One of the two crossed frames in a folding armchair is a pair of beech bars, 40 wide and 20 thick, with inner faces 307.2 mm apart. A seat rail joins them at the top. Near the feet they need a second tie, or the frame can rack out of square when one corner of the chair is pushed; that is your piece.

It sits on the bars' centre lines, centred 75 mm up from the foot pivots. Allow for 31 Nm at each end, in the plane of the frame. Along the bars, keep 30 mm away from the foot pivots, where there are nuts and springs. Square to the frame, the other frame's bars come within 70 mm of the centre line when the chair is shut. Dry outdoor use. 5,000 a year.

Racking bends the tie in the plane of the frame, so its wide side lies along the bars: 36 wide and 24 thick, in beech to match the bars. It ends 57 mm from the foot pivots and reaches only 12 mm from the centre line, far from the other frame.

Each end has two 10 mm dowels, 18 apart along the bar. The bars are only 20 thick, so the dowels go 14 into them and the rest of their 60 mm length into the stretcher, in holes 47 deep. The couple is 31,000 / 18 = 1,720 N, which puts 3.9 MPa on the glue in the bar.

The piece is sawn from planed stock with 4 mm edge radii and bored in a jig, both ends alike. Its length, 307.2, sets the distance between the bars. It is oiled, and the ends are masked for the glue.

The part in OpenSCAD (millimetres):

```openscad
// Long stretcher, along X from its middle, with Y along the bars. Its underside is at z = 0, so the bars' centre lines are at z = 12.

$fn = 96;

PLAY = 0.2; // on each face of a link
SPAN = 360; // clear between front and rear leg; the seat rails' ends reach past it
EASE = 4; // radius on the long edges of the planed stock
BAR_T = 20;
STRETCHER_W = 36;
STRETCHER_T = 24;
DOWEL_D = 10;
DOWEL_L = 60;
DOWEL_PITCH = 18;
IN_BAR = 14;
GLUE_ROOM = 1; // under each dowel, spigot and post
LINK_T = 4; // the cranked ones are pulled off their line
PIVOT_WASHER_T = 1.6;
SEAT_DEPTH = 0.6; // each nylon washer sticks in a seat of its own diameter
PROUD = PIVOT_WASHER_T - SEAT_DEPTH;
GAP = PROUD + PLAY;
LINK_Y = SPAN / 2 - GAP;
OUTER_Y = LINK_Y - LINK_T - GAP;
eps = 0.01;

function end_depth(in_side_grain) = DOWEL_L - in_side_grain + GLUE_ROOM;

module plank(length, width, thickness) {
    rotate([90, 0, 90])
        linear_extrude(height = length, center = true)
            translate([0, thickness / 2])
                offset(r = EASE)
                    square([width - 2 * EASE, thickness - 2 * EASE], center = true);
}

length = 2 * (OUTER_Y - BAR_T);
width = STRETCHER_W;
thickness = STRETCHER_T;
dowel_in = IN_BAR;
pitch = DOWEL_PITCH;

difference() {
    plank(length, width, thickness);
    for (end = [-1, 1], side = [-1, 1])
        translate([end * (length / 2 - end_depth(dowel_in)), side * pitch / 2, thickness / 2])
            rotate([0, end * 90, 0])
                cylinder(h = end_depth(dowel_in) + eps, d = DOWEL_D);
}
```
